- The back wall of a welding positioner's chassis. It keeps the two side plates square and leaves a way in to the drives.
- Datum: the chassis's bottom edge and its centre line.
- Side plates: inner faces 784.6 mm apart. Roof: underside 664 mm above the datum.
- A square post guide stands in front of it at each side; the guides' inner faces are 606.8 mm apart.
- A round pin pad, 50 mm across, stands 38 mm inward from each of these faces, its centre 200 mm above the datum.
- A gearmotor of about 300 × 210 × 360 mm must come out through it.
- A removable sheet cover with cooling slots closes it from behind.
- An off-centre workpiece racks the chassis sideways with 1.7 kN m.
- Hands reach through for service. 60 per year.

A full plate with one window does both jobs: it braces the sides as a welded-in frame and lets the gearmotor out. It is laser-cut from 6.35 mm S235 and welded to the side plates and roof.

The window is 540 × 590 mm. Its width stays inside the guides by 33 mm a side. Only the pin pads reach past its edges, by 4.6 mm each, and the 531 mm between them is ample for the gearmotor. The window leaves uprights of 122 mm, and bands of 42 mm below and 32 mm above. Racking bends these bands. If this wall took all 1.7 kN m alone, they would share 1700 / 0.785 = 2170 N of shear, and the lower one, with 69% of it, would see 1500 N × 270 mm / 1867 mm³ = 217 MPa at the window's side; S235 yields at 235 MPa. The chassis's front plate has no window and stands nearer the load, so it takes most of the racking. Corners of 25 mm radius keep racking from concentrating there.

Eight M6 threads sit 15 mm outside the window's side edges, also clear of the guides. The plate gives each about six turns of thread, so no weld nuts are needed. The window's edges and the bottom edge are broken by 0.4 mm, because hands and forearms pass them.

The part in CadQuery (millimetres):

```python
"""Rear frame.

The origin is the window's centre on the front face, 337 mm above the chassis's bottom edge; y points up and z to the rear.
Heights named _Z are measured from the floor."""

import cadquery as cq

PLATE_1_4 = 6.35
PLATE_1_2 = 12.7
EDGE_BREAK = 0.4  # at 45 degrees, on the cut edges that a hand meets
TILT_Z = 877
CHASSIS_X = 405
CHASSIS_Z = 303
NOSE_R = 90
INNER_X = CHASSIS_X - PLATE_1_2
DECK_Z = TILT_Z + NOSE_R
REAR_OPENING = (540, 590)
REAR_MID_Z = 640
REAR_SCREWS = [(x, y) for x in (-285, 285) for y in (-285, -95, 95, 285)]

opening = cq.Workplane("XY").rect(*REAR_OPENING).extrude(PLATE_1_4).edges("|Z").fillet(25)

frame = (
    cq.Workplane("XY", origin=(0, CHASSIS_Z - REAR_MID_Z, 0))
    .box(2 * INNER_X, DECK_Z - CHASSIS_Z, PLATE_1_4, centered=(True, False, False))
    .cut(opening)
    .faces("|Z")
    .edges("not (>Y or <X or >X)")
    .chamfer(EDGE_BREAK)
    .copyWorkplane(cq.Workplane("XY", origin=(0, 0, PLATE_1_4)))
    .pushPoints(REAR_SCREWS)
    .hole(6)
)

result = frame
```
